Please draw the fixed axle for the wheel at the slack end of a robot's rubber track.

The wheel is 87 mm wide and turns on two sealed 6002 bearings (15 x 32 x 9), flush with its faces. It sits midway between two plates 106 mm apart. Each plate has a slot 8.4 mm wide, along which the axle is shifted to tension the track and then clamped from outside. For that shift a forked yoke pushes squarely on the axle, 0.5 to 3.5 mm from each end, with slots 15.3 mm wide.

The axle must keep the bearings from wandering sideways. Track pull and weight together reach 600 N across it. It stands in rain and wash water and must still come apart after years. Two per robot, 600 a year.

A 106 mm axle clamped between two plates needs square ends and a thread in each. An M8 screw fits the 8.4 mm slot, so both ends are tapped M8, 20 mm deep.

The axle is turned from 303 stainless, which cuts easily and doesn't seize in the bearings through rust. Its diameter is 14.99 mm, so the inner rings slide on by hand.

Two circlip grooves have their inner edges 87 mm apart and hold the bearings from outside. They begin 8.4 mm from each end, which leaves the yoke's forks a plain surface.

With 300 N at each bearing, 14 mm from the end, the bending moment is 4.2 N m. On a 15 mm section with an 8 mm hole that gives 4,200 / 305 = 14 MPa. The bearings' bore sets the diameter, not strength.

CAD program (FreeCAD, mm):

```python
"""Idler axle."""

import FreeCAD as App
import Part
from FreeCAD import Vector

G14 = 13.16  # major diameter of G1/4, ISO 228
PITCH = {3: 0.5, 4: 0.7, 5: 0.8, 6: 1, 8: 1.25, 10: 1, G14: 1.337}
CORE = {3: 2.5, 4: 3.3, 5: 4.2, 6: 5, 8: 6.8, 10: 9, G14: 11.8}
POINT = 0.3  # a 118 degree drill's point, in diameters
BEARINGS = {"6002": (15, 32, 9, 20.4), "6804": (20, 32, 7, 23.8), "6802": (15, 24, 5, 17.9), "6902": (15, 28, 7, 19.2)}  # bore, outside, width, inner ring
CIRCLIPS = {15: (14.3, 1, 1.1), 20: (19, 1.2, 1.3)}  # DIN 471: groove, ring, groove width
SEAT_PLAY = 0.01  # off a shaft that a bearing ring slides on, onto one that it is pressed on
WHEEL_W = 87
TRACK_GAP = 106  # between the plates of one track
BAR_TAP = 20
X, Z = Vector(1, 0, 0), Vector(0, 0, 1)


def revolved(profile):
    """A round body from its half section (r, z)."""
    points = [Vector(r, 0, z) for r, z in profile]
    face = Part.Face(Part.makePolygon(points + points[:1]))
    return face.revolve(Vector(0, 0, 0), Z, 360)


def drill_depth(m, depth):
    return depth + 3 * PITCH[m]


def tapped(body, places, m, depth):
    """The body with blind tapped holes that go in against the z of each place."""
    r, floor = CORE[m] / 2, drill_depth(m, depth)
    hole = revolved([(0, 1), (m / 2, 1), (m / 2, -depth), (r, -depth), (r, -floor), (0, -floor - POINT * 2 * r)])
    return body.cut([hole.transformed(place.toMatrix()) for place in places])


def rod_profile(d, length, c=0.5):
    return [(0, 0), (d / 2 - c, 0), (d / 2, c), (d / 2, length - c), (d / 2 - c, length), (0, length)]


def groove(d, z, way=1):
    """Corners of a DIN 471 groove that begins at z."""
    root, _, width = CIRCLIPS[d]
    z0, z1 = sorted((z, z + way * width))
    return [(d / 2 - SEAT_PLAY / 2, z0), (root / 2, z0), (root / 2, z1), (d / 2 - SEAT_PLAY / 2, z1)]


def idler_axle_profile():
    d, end = BEARINGS["6002"][0], (TRACK_GAP - WHEEL_W) / 2
    plain = rod_profile(d - SEAT_PLAY, TRACK_GAP)
    return [*plain[:3], *groove(d, end, -1), *groove(d, TRACK_GAP - end), *plain[3:]]


profile = idler_axle_profile()
m = 8
depth = BAR_TAP

places = [
    App.Placement(Vector(0, 0, 0), App.Rotation(X, 180)),
    App.Placement(Vector(0, 0, profile[-1][1]), App.Rotation()),
]
rod = tapped(revolved(profile), places, m, depth)

result = rod
Part.show(result)
```
